- Closes the lower end of a gripper's air cylinder and stands on the robot's adapter at height 0.
- Body: joint face at 10, 300 across, bore 232. Twelve M10 threads at radius 132, ±11° and ±32° from 30°, 150° and 270°. Two 8 m6 dowels at radius 130, 225° and 315°, must place it.
- Gasket: 2 mm rubber in a seat 1.55 deep and 241 across in the body's joint face, round the bore and round the air passages at x ±37, y 124. A flat face at 10 must squeeze it.
- Piston at its lowest: rim underside at 17, where it must be stopped; hub underside at 11, 80 across, spreading to 114 at 17.
- Adapter: M16 screws at radius 130, 90°, 210°, 330°; 12 mm dowels at 195° and 345°; optional air at x ±37, y 124, with 8 x 1.5 O-rings.
- Air from the body at x −37, y 124 must get under the piston.
- Switch leads, 10 mm wide path, pass at radius 139 under each jaw.
- 8 bar over the bore; it must not press on the adapter when it bulges. 150 a year.

At 8 bar the bore loads this plate with 0.8 x 42,300 = 33.8 kN. I mill it from 7075-T6 plate and anodise it.

The rim is 10 mm thick. A spigot rises inside the bore to height 17, where its edge stops the piston. Inside that, the dish is 1 mm lower to let air spread, and a 112 mm pocket clears the piston's hub. That leaves 9 mm of metal in the middle, which will bulge, so the mounting face is relieved by 1 mm over 240 mm.

The spigot is 0.3 mm smaller than the bore and only leads the flange in. One dowel sits in an 8.02 mm hole. The other has an 8.08 mm slot pointing at the first, which takes up error in their distance without letting the flange turn.

An 8 mm channel carries air from the passage into the dish. The holes for the adapter's air are tapped M6, so grub screws can shut them.

CAD program (CadQuery, mm):

```python
"""Flange."""

import cadquery as cq
from math import cos, radians, sin

LEAD_IN = 0.5
JAW_ANGLES = (270, 150, 30)
SHOULDER_ANGLES = (90, 210, 330)
FLANGE_T = 10
BARREL_D = 300
BOLT_R, BOLT_HOLE_D = 130, 17  # for three ISO 4762 M16 on the 260 bolt circle
GROOVE_R, GROOVE_W = 139, 10  # sensor groove under each jaw
BORE_D = 232
SPIGOT_Z = 17
PORT_X = 37
PASSAGE_Y = 124
SPIGOT_D, SPIGOT_ROOT_R = BORE_D - 0.3, 1  # it only leads the flange in, and leaves its place to the dowels
DISH_D, DISH_Z = 214, 16  # air room under the piston
HUB_ROOM_D, HUB_ROOM_Z, HUB_ROOM_R = 112, 10, 5  # for the piston's hub
RELIEF_D, RELIEF_DEPTH, RELIEF_ROOT_R = 240, 1, 0.5  # the middle bulges 0.5 at 8 bar and stays clear of the adapter
FEED_W, FEED_Z, FEED_END_Y = 8, 7, 90  # channel from the body's air passage at -x into the dish
BASE_PORT_D = 6  # hose-free air ports
BASE_SEAL_D, BASE_SEAL_DEPTH = 11, 1.1  # recess for an O-ring 8 x 1.5 when they are used
FLANGE_SCREW_ANGLES = sorted((jaw + off) % 360 for jaw in JAW_ANGLES for off in (-32, -11, 11, 32))
FLANGE_SCREW_R = 132
FLANGE_HOLE_D = 11
FLANGE_SINK_D = 23
LOCATING_ANGLES, LOCATING_D = (195, 345), 12  # 12 H7 for the adapter's two dowels
DOWEL_ANGLES = (225, 315)
DOWEL_SLIP_D = 8.02
DOWEL_SLOT_W, DOWEL_SLOT_RUN = 8.08, 2  # in the flange, for the second; it takes up the scatter of their distance


def polar(radius, angle):
    return radius * cos(radians(angle)), radius * sin(radians(angle))


# The mounting face, seen from below: its y axis points to -y
FROM_BELOW = cq.Workplane(cq.Plane(origin=(0, 0, 0), xDir=(1, 0, 0), normal=(0, 0, -1)))

rim, spigot, relief = BARREL_D / 2, SPIGOT_D / 2, RELIEF_D / 2
dish, hub_room = DISH_D / 2, HUB_ROOM_D / 2

# Relieved mounting face, rim, spigot, dish and the room for the piston's hub; then the feed channel
flange = (
    cq.Workplane("XZ")
    .moveTo(0, RELIEF_DEPTH)
    .lineTo(relief - RELIEF_ROOT_R, RELIEF_DEPTH)
    .tangentArcPoint((relief, RELIEF_DEPTH - RELIEF_ROOT_R), relative=False)
    .lineTo(relief, 0)
    .lineTo(rim - LEAD_IN, 0)
    .lineTo(rim, LEAD_IN)
    .lineTo(rim, FLANGE_T - LEAD_IN)
    .lineTo(rim - LEAD_IN, FLANGE_T)
    .lineTo(spigot + SPIGOT_ROOT_R, FLANGE_T)
    .tangentArcPoint((spigot, FLANGE_T + SPIGOT_ROOT_R), relative=False)
    .lineTo(spigot, SPIGOT_Z - LEAD_IN)
    .lineTo(spigot - LEAD_IN, SPIGOT_Z)
    .lineTo(dish, SPIGOT_Z)
    .lineTo(dish, DISH_Z)
    .lineTo(hub_room, DISH_Z)
    .lineTo(hub_room, HUB_ROOM_Z + HUB_ROOM_R)
    .tangentArcPoint((hub_room - HUB_ROOM_R, HUB_ROOM_Z), relative=False)
    .lineTo(0, HUB_ROOM_Z)
    .close()
    .revolve(360, (0, 0), (0, 1))
)
flange = flange.cut(
    cq.Workplane("XY", origin=(0, 0, FEED_Z))
    .pushPoints([(-PORT_X, (PASSAGE_Y + FEED_END_Y) / 2)])
    .slot2D(PASSAGE_Y - FEED_END_Y + FEED_W, FEED_W, 90)
    .extrude(SPIGOT_Z)
)

# Sensor grooves, open at the rim
run = BARREL_D / 2 - GROOVE_R + 1
flange = flange.cut(
    cq.Workplane("XY")
    .polarArray(GROOVE_R + run / 2, JAW_ANGLES[0], 360, len(JAW_ANGLES))
    .slot2D(run + GROOVE_W, GROOVE_W)
    .extrude(SPIGOT_Z)
)

# Holes, from the mounting face
flange = (
    flange.copyWorkplane(FROM_BELOW)
    .pushPoints([polar(FLANGE_SCREW_R, -angle) for angle in FLANGE_SCREW_ANGLES])
    .cskHole(FLANGE_HOLE_D, FLANGE_SINK_D, 90)
)
for angles, d in ((SHOULDER_ANGLES, BOLT_HOLE_D), (LOCATING_ANGLES, LOCATING_D), (DOWEL_ANGLES[:1], DOWEL_SLIP_D)):
    flange = (
        flange.copyWorkplane(FROM_BELOW)
        .pushPoints([polar(BOLT_R, -angle) for angle in angles])
        .cskHole(d, d + 2 * LEAD_IN, 90)
    )
flange = (
    flange.copyWorkplane(FROM_BELOW)
    .pushPoints([(side * PORT_X, -PASSAGE_Y) for side in (1, -1)])
    .cboreHole(BASE_PORT_D, BASE_SEAL_D, BASE_SEAL_DEPTH)
)

# Slot for the second dowel, which points at the first dowel, with its lead-in
x, y = polar(BOLT_R, DOWEL_ANGLES[1])
flange = flange.cut(
    cq.Workplane("XY")
    .pushPoints([(x, y)])
    .slot2D(DOWEL_SLOT_RUN + DOWEL_SLOT_W, DOWEL_SLOT_W, sum(DOWEL_ANGLES) / 2 - 90)
    .extrude(FLANGE_T)
)
reach = DOWEL_SLOT_W
flange = flange.edges(
    cq.selectors.BoxSelector((x - reach, y - reach, -0.1), (x + reach, y + reach, 0.1), boundingbox=True)
).chamfer(LEAD_IN)

result = flange
```
